At the outlet of a bolt hopper, a hand-drawn sheet gate holds the bolts back while the bin below is changed, and it needs a guide along each side; 40 guides a year. The gate is 3.04 mm thick, 451.5 mm wide and 288 mm long, slides 200 mm up a slope between hopper walls 463.9 mm apart, and is clamped by a hand knob that presses it upward from a cross bar. This bar, 15.9 mm thick, lies 2 mm under the gate, 230 to 262 mm from the gate's shut edge, and is held by the guides; a minute's output of oily bolts, 18 kg, may rest on the gate.

Each guide must hold an edge of the gate from above and below, and carry the knob's cross bar. A 220 mm length of 12.7 x 31.75 mm S235 flat bar does both: sawn, with one groove milled along it, then welded to the hopper and painted.

The groove is 8 mm deep and 4.5 mm high. It takes 6.5 mm of the gate's edge with 1.5 mm of play at its floor, and leaves nearly 1.5 mm over the sheet's thickness, so paint and dirt don't jam it. The lip above, 7.25 mm high, is what the gate is pressed against when the knob is tightened.

Below the groove 20 mm of bar remains. The cross bar reaches 17.9 mm below the gate, so its end meets solid metal for welding over all but 2 mm of its width.

The guide starts 40 mm from the gate's shut edge. With the gate drawn the full 200 mm, 60 mm still lies in the groove. Since the groove runs from end to end, the same piece turned round fits the other side.

The model, in FreeCAD:

```python
"""Gate rail. x = 0 is the middle of its length, 150 mm up the slope from the gate's shut edge; y = 0 is the face that the groove opens in, z = 0 the groove's lower side."""

import FreeCAD as App
import Part
from FreeCAD import Vector

GATE_RAIL, GATE_RAIL_X, GATE_RAIL_Z, GATE_GROOVE = 12.7, (40, 260), (-20, 11.75), (8, 4.5)

length = GATE_RAIL_X[1] - GATE_RAIL_X[0]
height = GATE_RAIL_Z[1] - GATE_RAIL_Z[0]

# the gate runs in its groove
rail = Part.makeBox(length, GATE_RAIL, height, Vector(-length / 2, 0, GATE_RAIL_Z[0]))
groove = Part.makeBox(length, GATE_GROOVE[0], GATE_GROOVE[1], Vector(-length / 2, 0, 0))

result = rail.cut(groove)
Part.show(result)
```
